Two of these, 1,480 mm apart, hang a 22 kg, 700 mm wide steel door on a battery cabinet and let it open 120 degrees; that makes 2,000 a year. Measured from the hinge axis at the part's mid-height, the upright's face is 19 mm back, with M6 threads 11.5 mm inward and 29 mm up and down, and the 6 mm pin passes through a door knuckle 91 mm long over its bushes, which needs 1 mm of lift. The shut door's inner faces are 7 mm in front of the axis and 7 mm outside it, its side return ends 1 mm in front with its outer face 8.5 mm outside, and a stiffener's brim lies 5.5 mm in front, from 17.5 mm inward; notches in door and side panel leave 104 mm of height.

The pin wants support at both ends of the knuckle, so the bracket is a C with an eye in each flange. It is laser cut and bent from 4 mm S235, then zinc plated.

- **Height:** 100 mm leaves 2 mm at each end of the notches, and 92 mm between the flanges for the knuckle and its lift.
- **Eyes:** 6.2 mm radius, which clears the door's inner faces by 0.8 mm. The bore is 6.2 mm.
- **Throat:** each flange is cut away behind its eye, up to 4 mm inward of the axis. The door's edge swings in there, with 0.7 mm left at 120 degrees.
- **Sloped front:** the flanges fall back at 20 degrees. Square ones would overlap the stiffener's brim by 0.7 mm.
- **Back:** it runs on past the throat, to be wider under the screws, whose holes are 8 mm.
- **Strength:** if one flange carries the whole door, it bends with 216 N x 15 mm / (22 x 4² / 6 mm³) = 55 N/mm², well below the yield of 235.

The model, in CadQuery:

```python
"""Hinge bracket. The origin is on the hinge's axis. The door's edge swings into the throat behind each eye."""

import math
import cadquery as cq

BOTH = (-1, 1)
PANEL_HOLE = 8  # for M6, with play for the frame's tolerance
RELIEF = 0.5  # half the gap between each bend and the widened part of the back
WIDTH = 700
DEPTH = 830
SKIN = 1.5
DOOR_DEPTH = 21
DOOR_GAP = 4
BODY_X, BODY_Y = WIDTH / 2, (DEPTH - DOOR_DEPTH - DOOR_GAP) / 2
RETURN_PLAY = 1  # between the frame and each return of a side panel
FRAME_X = BODY_X - SKIN
FRAME_Y = BODY_Y - SKIN - RETURN_PLAY
DOOR_Y = DEPTH - BODY_Y
SCREW_INSET = 18.5
SCREW_X = FRAME_X - SCREW_INSET
HINGE_L, HINGE_T, HINGE_EYE, HINGE_BORE, HINGE_SCREW_RISE = 100, 4, 6.2, 6.2, 29
HINGE_INNER, HINGE_OUTER, HINGE_TAPER, DOOR_STUB = -26, 2.5, 20, 7.5
KNUCKLE_D = 14
HINGE_X, HINGE_Y = BODY_X - SKIN - KNUCKLE_D / 2, DOOR_Y - SKIN - KNUCKLE_D / 2
HINGE_SWING = 125

back = FRAME_Y - HINGE_Y
swing = math.radians(HINGE_SWING)
stop = (BODY_X - HINGE_X) * math.cos(swing) + (DOOR_Y - DOOR_STUB - HINGE_Y) * math.sin(swing)
taper = math.radians(HINGE_TAPER)
brow = (-HINGE_EYE * math.sin(taper), HINGE_EYE * math.cos(taper))
heel = brow[1] - (brow[0] - HINGE_INNER) * math.tan(taper)
throat = -math.sqrt(HINGE_EYE**2 - stop**2)  # where the eye meets the stop
tongue = HINGE_L / 2 - 2 * (HINGE_T + RELIEF)

# the sheet, bent square into a channel, with room for the ears' outline
length, reach = 2 * HINGE_EYE - HINGE_INNER, 2 * HINGE_EYE - back
inside = (
    cq.Workplane(origin=(HINGE_INNER, back + HINGE_T, 0))
    .box(length, reach, HINGE_L - 2 * HINGE_T, centered=(False, False, True))
    .edges("|X and <Y")
    .fillet(HINGE_T)
)
channel = (
    cq.Workplane(origin=(HINGE_INNER, back, 0))
    .box(length, reach, HINGE_L, centered=(False, False, True))
    .edges("|X and <Y")
    .fillet(2 * HINGE_T)
    .cut(inside)
)

ear = (
    cq.Workplane("XY")
    .moveTo(HINGE_INNER, back)
    .lineTo(stop, back)
    .lineTo(stop, throat)
    .threePointArc((HINGE_EYE, 0), brow)
    .lineTo(HINGE_INNER, heel)
    .close()
    .moveTo(0, 0)
    .circle(HINGE_BORE / 2)
    .extrude(HINGE_L, both=True)
    .edges("|Z")
    .edges("<X")
    .edges(">Y")
    .fillet(HINGE_T / 2)
)

# widens the back under the screws
widening = cq.Workplane(origin=(stop, back, 0)).box(
    HINGE_OUTER - stop, HINGE_T, 2 * tongue, centered=(False, False, True)
)

screw_holes = (
    cq.Workplane("XZ", origin=(SCREW_X - HINGE_X, back, 0))
    .pushPoints([(0, s * HINGE_SCREW_RISE) for s in BOTH])
    .circle(PANEL_HOLE / 2)
    .extrude(-HINGE_T)
)

result = channel.intersect(ear).union(widening).cut(screw_holes)
```
